This light-tight box holds slits, mirrors and grating in fixed relation. Datum: x from slits to mirrors, y up, z along the grating's axis toward the open side.

- Slits at x 0, y ±38. Their 92 mm disc turns behind a plate on the front face, x -3; M4 screws on 122 (y) x 80 (z).
- The disc's hub reaches through the front wall to x 15. Its long set screw sweeps a radius of 18 at x 12, and stops on a 3 mm pin pressed into that wall at y 5.3, z 14.6.
- Grating, 36 square, turns about x 38, y 0 in two flanged bearings, 8 x 16 x 5, flanges seated at z -24 and -52.
- Two mirror mounts stand at z -24 near x 150, y ±38, and slide ±1.5 to focus.
- The drive's bracket bolts to the back, z -33; its worm runs 43 below the grating's axis.
- The back also carries the drive's home sensor, on two M3 standoffs at x 29 and 47, y 45, and the 4 mm post of its preload spring, pressed in at x 100, y 22.
- A 6 mm stop pin, 26 from that axis, swings 41 degrees and hits its ends with 115 N.
- Flat cover at z 26.
- Bench at y -68; M4 screws at x 5, z -20 and 10, and x 184, z -5.

600 a year, with little money for tooling.

One piece keeps the optics in place better than bolted plates, and a sand pattern is cheap at this number. I cast it in A356, relieve it of stress, mill it and paint it black inside and out.

Draft is at least 1.2 degrees outside and 1.5 inside. Walls are about 4.5 mm at their thinnest and the floor is 7. Rim, back and bearing boss carry 2 mm of stock for milling.

Both bearings sit in one straight bore, 28 mm long, so a single cut lines them up. The mirror mounts stand on milled pads, 23.7 mm across, with slots for focusing. A 94 mm recess in the front face clears the slit disc, and a 5 mm rib between the mirrors keeps the light of one from the other.

The stop pin runs in a curved slot, 6.6 mm wide and 3 deep, milled into the back. The bench screws need 9.5 mm of thread, more than a wall offers, so they enter the thick front and a solid rear corner.

The model, in build123d:

```python
"""Monochromator housing."""

import math
from typing import NamedTuple
from build123d import *

UP, DOWN, RIGHT, LEFT, BACK, FRONT = Rot(0, 0, 0), Rot(180, 0, 0), Rot(0, 90, 0), Rot(0, -90, 0), Rot(-90, 0, 0), Rot(90, 0, 0)
PITCH = {2: 0.4, 3: 0.5, 4: 0.7, 5: 0.8, 6: 1, 14: 1, 22: 1, 27: 0.75}
CUT, BOTH = Mode.SUBTRACT, (-1, 1)
TIGHT = 0.03  # a pressed pin's hole is reamed so much under size


class Holes(NamedTuple):
    """Like holes; each place is a mouth, its z out of the metal. kind: drill, flat (a flat floor), ream, bore, tap or sink."""
    places: list
    d: float
    depth: float
    kind: str = "drill"
    blind: bool = False


def spots(way, points):
    return [Pos(*p) * way for p in points]


def grid(dx, dy, z=0, x=0, y=0):
    return [(x + i * dx / 2, y + j * dy / 2, z) for i in BOTH for j in BOTH]


def polar(r, angle, x=0):
    return x + r * math.cos(math.radians(angle)), r * math.sin(math.radians(angle))


def raised(places, by):
    return [p * Pos(0, 0, by) for p in places]


def behind(places, by):
    """The far mouths of holes through a wall."""
    return [p * Pos(0, 0, -by) * DOWN for p in places]


def within(frames, places):
    return [f * p for f in frames for p in places]


SLIT_R, MONO_HALF = 38, 68  # slits above and below a monochromator's axis; that axis above its foot
FOCAL = 150
GRATING_X = 38
FOCUS_RANGE = 1.5
MIRROR_TILT = math.degrees(math.atan(SLIT_R / (FOCAL - GRATING_X))) / 2
BOX_FACE, BOX_END, BOX_RIM, BOX_FLOOR, BOX_BACK, BOX_WALL, BOX_FLANGE = -3, 190, 26, -26, -33, 5.5, 50
PAD_Z, BOSS_Z, BOSS_D, STOCK = -24, -52, 28, 2
BEARING_D = 16
FLANGE_BACK, SKIM_X, RECESS_X, RECESS_D = 5.5, 9, 0.7, 94
SKIM_HALF, SKIM_R = 20, 8  # the front wall is milled inside, where the slit hub's long set screw sweeps it
MIRRORS = [Pos(FOCAL, s * SLIT_R, PAD_Z) * Rot(0, 0, s * MIRROR_TILT) for s in BOTH]
MOUNT_W, MOUNT_SCREW = 16, Pos(16.5, 0, 0) * DOWN
GUIDES = spots(UP, [(x, MOUNT_W / 2 + 1.5, 0) for x in (12, 21)])  # a mount's side lies on two pins, which set its yaw
MODULE = 0.8
TEETH = 90
WORM_D = 14
HELIX = math.degrees(math.atan(MODULE / WORM_D))
WHEEL_D = MODULE * TEETH / math.cos(math.radians(HELIX))
MOTOR_UP = 30
MESH_Z = 33
WHEEL_Z = BOX_BACK - MOTOR_UP
SPINDLE = Pos(GRATING_X, 0, 0)
PAD_D, PADS = 25, [SPINDLE, *(Pos((m * MOUNT_SCREW).position.X, (m * MOUNT_SCREW).position.Y) for m in MIRRORS)]
WORM_MOTOR = Plane((GRATING_X + MESH_Z, -(WHEEL_D + WORM_D) / 2, WHEEL_Z), (0, 1, 0), (-1, 0, 0)).location
SCAN = (-3, 38)  # zero order at 0, 200 nm at 7.3, 900 nm at 34.8 degrees
STOP_R, STOP_AT, STOP_D, STOP_PLAY = 26, -27, 6, 0.3  # a hardened pin in a slot bears the stalled drive, 3 N m
SLOT_ENDS = [STOP_AT + end - s * math.degrees(STOP_PLAY / STOP_R) for s, end in zip(BOTH, SCAN)]
ANCHOR = (100, 22)
HOME_R, SENSOR_REACH, SENSOR_UP = 31, 10, 10  # the home hole; a sensor's beam from its origin
HOME_SENSOR = Pos(GRATING_X, HOME_R + SENSOR_REACH, WHEEL_Z + SENSOR_UP) * Rot(0, 180, 0)
SENSOR_SCREWS = spots(UP, [(s * 9, 4, 0) for s in BOTH])
PLATE_T = 5
SLIT_MOTOR = Pos(BOX_FACE - PLATE_T, 0, 0) * RIGHT * Rot(0, 0, 90)
SLIT_STOP_R, SLIT_STOP_AT = 15.5, 70
SLIT_STOP = Pos(*polar(SLIT_STOP_R, SLIT_STOP_AT), PLATE_T - BOX_FACE + RECESS_X) * DOWN
BRACKET_SCREWS = spots(BACK, [(s * 11, -MOTOR_UP, 10) for s in BOTH])
BRACKET_PINS = spots(BACK, [(0, -MOTOR_UP, z) for z in (MESH_Z, 14)])  # the first, under the mesh, sets the centre distance
PLATE_SCREWS = spots(DOWN, grid(122, 80))
COVER_SCREWS = spots(UP, [(x, s * 61, BOX_RIM) for x in (11, 183) for s in BOTH])
MONO_FEET = spots(FRONT, [(5, -MONO_HALF, -20), (5, -MONO_HALF, 10), (184, -MONO_HALF, -5)])


def block(x0, x1, y0, y1, z0, z1, mode=Mode.ADD):
    with Locations((x0, y0, z0)):
        Box(x1 - x0, y1 - y0, z1 - z0, align=Align.MIN, mode=mode)


def rod(d, z0, z1, mode=Mode.ADD):
    with Locations((0, 0, (z0 + z1) / 2)):
        Cylinder(d / 2, z1 - z0, mode=mode)


def turned(outline, mode=Mode.ADD):
    """A closed outline of radius and z, revolved about z."""
    revolve(Plane.XZ * Face(Wire.make_polygon(outline)), Axis.Z, mode=mode)


def pierce(*sets):
    for h in sets:
        with Locations(*h.places):
            rod(h.d, -h.depth, 0.5, CUT)
            if h.blind and h.kind != "flat":  # down to the drill's point
                pitch = PITCH[h.d] if h.kind == "tap" else 0
                r, floor = (h.d - pitch) / 2, -h.depth - 2 * pitch
                with BuildPart() as point:
                    turned([(0, 0), (r, 0), (r, floor), (0, floor - 0.6 * r)])
                add(point.part, mode=CUT)
            if h.kind == "sink":
                Cone(0, h.d, h.d, align=(Align.CENTER, Align.CENTER, Align.MAX), mode=CUT)


def make_housing_casting():
    """The monochromator housing as cast, parted at its back."""
    rim, back, wide = BOX_RIM + STOCK, BOX_BACK - STOCK, (-MONO_HALF - 3.5, MONO_HALF + 0.5)
    with BuildPart() as casting:
        with BuildSketch(Plane((BOX_END / 2 + 0.5, sum(wide) / 2, back))):
            RectangleRounded(BOX_END + 1, wide[1] - wide[0] - 0.6, 4)
        extrude(amount=rim - back, taper=1.2)
        for z in (-BOX_FLANGE, back, BOX_FLANGE):  # flange for the slit plate
            draft = abs(z - back) * math.tan(math.radians(1.2))
            with BuildSketch(Plane((1.2, sum(wide) / 2, z))):
                Rectangle(15.2 - 2 * draft, wide[1] - wide[0] - 2 * draft)
        loft(ruled=True)
        with BuildSketch(Plane((11.7, sum(wide) / 2, back - 3), (1, 0, 0), (0, -1, 0))):  # fillet at the flange's root
            Rectangle(4, 3, align=(Align.MAX, Align.MIN))
            Circle(3, mode=CUT)
        extrude(amount=MONO_HALF, both=True)
        with BuildSketch(Plane((0, 0, rim))) as cavity:
            with Locations(((SKIM_X + BOX_END - BOX_WALL) / 2, 0)):
                RectangleRounded(BOX_END - BOX_WALL - SKIM_X, 2 * (MONO_HALF - BOX_WALL), 16)
            with Locations((BOX_END, 0)):  # baffle between the mirrors
                SlotOverall(146, 5, mode=CUT)
            fillet(cavity.vertices().sort_by_distance((BOX_END, 0))[:2], 5)
        extrude(amount=BOX_FLOOR - rim, taper=1.5, mode=CUT)
        with BuildSketch(Plane.XY.offset(BOX_FLOOR)):
            with Locations(*PADS):
                Circle(PAD_D / 2 - 0.5)
        extrude(amount=PAD_Z + STOCK - BOX_FLOOR, taper=5)
        with BuildSketch(Plane((GRATING_X, 0, back))):  # bearing boss
            Circle(BOSS_D / 2 + STOCK)
        extrude(amount=BOSS_Z - BOX_BACK, taper=1.5)
        fillet(casting.edges().filter_by_position(Axis.Z, BOX_FLOOR - 0.1, BOX_FLOOR + 0.1), 2)
        fillet(casting.edges().filter_by_position(Axis.Z, back - 0.1, back + 0.1).filter_by(lambda e: e.geom_type == GeomType.CIRCLE and e.is_closed), 2)
    return casting.part


BACK_HOLES = [Holes([Pos(GRATING_X, 0, BOSS_Z) * DOWN], BEARING_D - 0.01, PAD_Z - BOSS_Z, "bore"), Holes(within([WORM_MOTOR], BRACKET_SCREWS), 4, BOX_FLOOR - BOX_BACK, "tap"),
              Holes(raised(within([HOME_SENSOR], SENSOR_SCREWS), -20), 3, BOX_FLOOR - BOX_BACK, "tap"), Holes([Pos(*ANCHOR, BOX_BACK) * DOWN], 4 - TIGHT, BOX_FLOOR - BOX_BACK, "ream"),
              Holes(within([WORM_MOTOR], BRACKET_PINS) + behind(within(MIRRORS, GUIDES), PAD_Z - BOX_BACK), 3 - TIGHT, PAD_Z + STOCK - BOX_BACK, "ream")]
RIM_HOLES = [Holes(COVER_SCREWS, 3, 6, "tap", True)]
FACE_HOLES = [Holes(spots(LEFT, [(RECESS_X, 0, 0)]), 23, 11), Holes(spots(LEFT, [(RECESS_X, s * SLIT_R, 0) for s in BOTH]), 12, 11),
              Holes([SLIT_MOTOR * SLIT_STOP], 3 - TIGHT, 11, "ream"), Holes(raised(within([SLIT_MOTOR], PLATE_SCREWS), -PLATE_T), 4, 11, "tap")]
FOOT_HOLES = [Holes(MONO_FEET, 4, 9.5, "tap", True)]


def stop_slot():
    with BuildSketch() as slot:
        SlotArc(Edge.make_circle(STOP_R, Plane((GRATING_X, 0, 0)), *SLOT_ENDS), STOP_D + 2 * STOP_PLAY)
    return slot.sketch


def focus_slots():
    with BuildSketch() as slots:
        with Locations(*(Pos(0, 0, -PAD_Z) * m * Pos(MOUNT_SCREW.position) for m in MIRRORS)):
            SlotCenterToCenter(2 * FOCUS_RANGE, 4.5)
    return slots.sketch


far = BOX_END + 10
with BuildPart() as housing:
    add(make_housing_casting())
    block(-far, BOX_FACE, -far, far, -far, far, CUT)
    block(-far, far, -far, -MONO_HALF, -far, far, CUT)
    block(FLANGE_BACK, far, -far, far, BOX_RIM, far, CUT)
    block(-far, far, -far, far, -far, BOSS_Z, CUT)
    with BuildSketch(Plane.XY.offset(BOX_BACK)):
        with Locations((FLANGE_BACK, -far)):
            Rectangle(far, 2 * far, align=Align.MIN)
        with Locations(SPINDLE):
            Circle(BOSS_D / 2, mode=CUT)
    extrude(amount=-far, mode=CUT)
    with Locations(*PADS):
        rod(PAD_D, PAD_Z, 0, CUT)
    with BuildSketch(Plane((SKIM_X + SKIM_R, 0, -SKIM_HALF))):
        SlotCenterToCenter(2 * SKIM_HALF, 2 * SKIM_R, rotation=90)
    extrude(amount=far, mode=CUT)
    extrude(Pos(0, 0, BOX_BACK) * stop_slot(), 3, dir=(0, 0, 1), mode=CUT)
    extrude(focus_slots(), -far, mode=CUT)
    pierce(Holes([Pos(BOX_FACE, 0, 0) * LEFT], RECESS_D, RECESS_X - BOX_FACE), *BACK_HOLES, *RIM_HOLES, *FACE_HOLES, *FOOT_HOLES)

result = housing.part
```
